At both ends of each of a welding machine's four heater bands, the band must be joined to a lead, which makes 160 joints a year. The band's end, 0.25 mm thick, lies with a 0.8 mm leaf spring on the joint's flat face, both with a 4.5 mm hole, and pulls sideways with up to 22 N; the lead, a 2.5 mm² copper wire, arrives from the opposite side along the same axis. The joint carries 18.5 A for 3 s in every 20 s and sits in a soft insulating plastic block, 14 mm wide and 16 mm deep below the flat face, which creeps when warm and so must not carry the contact pressure.

Plastic that creeps would let a contact work loose, so both contacts are pressed metal to metal inside one piece. I turn it from C360 brass, which cuts cleanly and conducts about a quarter as well as copper. Round the lead's bore there are some 42 mm² of brass, worth about 10 mm² of copper against the wire's 2.5.

The post is 8 mm in diameter and 14 mm long. From its flat face an M4 thread goes 7 mm deep, for the screw that presses band and leaf onto the brass. From the other end a 3.3 mm bore takes the bare lead, and an M3 grub screw from the side, 10 mm below the face, grips it.

A 10 mm collar, 2 mm thick, sits at the lead's end. It rests against a step in the block, so the post cannot be drawn out. It only locates the post; the contact pressure stays in the metal.

The part in build123d (millimetres):

```python
"""Band clamp. A screw clamps band and leaf to its face, at z = 0, and a grub screw the lead in its bore: no contact pressure passes through plastic."""

from build123d import *

PITCH = {3: 0.5, 4: 0.7, 5: 0.8, 6: 1, 8: 1.25, 10: 1.5, 12: 1.75}
BAND_CLAMP_D, BAND_CLAMP_L, BAND_CLAMP_COLLAR, BAND_CLAMP_THREAD, BAND_CLAMP_GRUB = 8, 14, (10, 2), 7, 10  # the brass terminal in the block
X = Vector(1, 0, 0)
Z = Vector(0, 0, 1)
LOW = (Align.CENTER, Align.CENTER, Align.MIN)
O = [(0, 0, 0)]


def boss(points, way, d, length, start=0, mode=Mode.ADD):
    with Locations(*[Plane(Vector(p) + way * start, z_dir=way) for p in points]):
        Cylinder(d / 2, length, align=LOW, mode=mode)


def drill(points, way, d, depth, start=0):
    boss(points, way, d, depth, start, Mode.SUBTRACT)


with BuildPart() as clamp:
    boss(O, -Z, BAND_CLAMP_D, BAND_CLAMP_L)
    boss([(0, 0, -BAND_CLAMP_L)], Z, *BAND_CLAMP_COLLAR)
    drill(O, -Z, 4 - PITCH[4], BAND_CLAMP_L)
    drill(O, -Z, 4, BAND_CLAMP_THREAD)
    drill([(0, 0, -BAND_CLAMP_GRUB)], -X, 3, BAND_CLAMP_D)

result = clamp.part
```
